- Quiets the stop of an exoskeleton's knee, which comes straight at every step.
- It is glued into a recess across the lower edge of the knee fork's front wall: 9 mm wide, 5 mm from front to back and 1.7 mm high, open below and at both ends of the wall's thickness.
- The shank's tongue, 11.9 mm wide, comes up against it about 23 mm in front of the knee's axis. A 2.4 mm slot for the knee's cord splits the tongue's face in the middle, and the face ends 0.5 mm short of the wall's front.
- At the greatest load the knee is pressed straight with 13.5 N m, so about 580 N arrive here.
- The straight position must be set by metal on metal, not by this part.
- Rain, mud, cold mornings.
- Two in each product, 400 a year.

Beside its slot the tongue covers only 6.6 x 4.5 mm of the pad. 580 N on that would be nearly 20 MPa, too much for a soft pad to carry step after step. So it only takes the first touch. I make it 2 mm thick in a 1.7 mm recess: it stands out by 0.3 mm, is squeezed flush, and then the tongue lands on the metal at either side, where it is 1.45 mm wider than the pad. The pad can't be crushed further, and the knee's straight position doesn't drift as the rubber ages.

Rubber sheet of stock thickness gives the height without any machining. But ordinary 2 mm sheet can be 0.2 mm or more out, and the pad stands out by only 0.3 mm. So each sheet must be measured before it is cut, and only 1.9 to 2.1 mm will do: the pad then stands out by 0.2 to 0.4 mm. The outline is a plain 9 x 5 mm with 0.5 mm corners, laser-cut, which needs no die for so few small pieces.

CAD program (FreeCAD, mm):

```python
"""Stop pad."""

import FreeCAD as App
import Part
from FreeCAD import Vector

FORK_WALL = 5
PAD = (9, FORK_WALL, 2, 0.3)  # wide, deep, thick, squeeze

thickness = PAD[2]

piece = Part.makeBox(PAD[0], PAD[1], thickness, Vector(-PAD[0] / 2, -PAD[1], 0))
upright = [e for e in piece.Edges if abs(e.CenterOfMass.z - thickness / 2) < 1e-6]

result = piece.makeFillet(0.5, upright)
Part.show(result)
```
